Users zero a balance by turning a small weight on a screw at the beam's left end. Datum: the beam's end face, on the screw's axis.

- It must shift the beam's moment by at least 95 g·mm each way from mid travel, finely enough to set 0.1 g at the pan (6.4 g·mm).
- The beam has a through thread M8 × 1, 9.8 mm long, opening into a hollow.
- A leaf spring 2 mm wide crosses the thread 5 mm inside the face, its underside 3.5 mm above the axis. It must press on the thread at every setting.
- The pan's cup hangs 21.5 mm inside the face and must never be touched.
- Turned by dry or gloved fingers; it must not unscrew completely.
- Indoors; 10,000 a year.

Moment is mass times travel, so a dense metal keeps the knob small. Free-cutting brass, nickel plated, also turns, knurls and threads in one chucking.

A 15 mm knurled grip and a 13 mm barrel bring it to about 26 g. With 4.5 mm each way that is 117 g·mm. One turn moves it 1 mm, or 26 g·mm, so 0.1 g is a quarter turn.

The barrel's shoulder meets the beam as the inward stop. An E-clip in a groove 18.7 mm from the shoulder meets the boss's inner end as the outward one. The thread runs from 2 to 17.5 mm, so the leaf lies on it at both ends of travel and is bowed 0.5 mm.

The tip ends 20.7 mm from the shoulder. Screwed right in, it stays 0.8 mm short of the cup.

The part in CadQuery (millimetres):

```python
"""Knob."""

import cadquery as cq

KNOB_M = 8
KNURL_D, KNURL, BARREL_D = 15, (-14, -7.5), 13  # lengths count from the shoulder
KNOB_THREAD, KNOB_CORE, TIP_D, KNOB_END = (2, 17.5), 6.5, 6, 20.7
CLIP_D = 4
CLIP_AT = 18.7
CLIP_GROOVE = 0.8


def turned(profile):
    """A solid of revolution about z from corners (radius, z)."""
    return cq.Workplane("XZ").polyline(profile).close().revolve(360, (0, 0, 0), (0, 1, 0))


(back, step), (start, end), head, barrel, core, tip = KNURL, KNOB_THREAD, KNURL_D / 2, BARREL_D / 2, KNOB_CORE / 2, TIP_D / 2

result = turned([
    (0, back), (head - 0.5, back), (head, back + 0.5), (head, step),
    (barrel, step), (barrel, -0.5), (barrel - 0.5, 0),
    (core, 0), (core, start),
    (KNOB_M / 2, start), (KNOB_M / 2, end - 1), (tip, end),
    (tip, CLIP_AT), (CLIP_D / 2, CLIP_AT), (CLIP_D / 2, CLIP_AT + CLIP_GROOVE), (tip, CLIP_AT + CLIP_GROOVE),
    (tip, KNOB_END - 0.3), (tip - 0.3, KNOB_END), (0, KNOB_END),
])
```
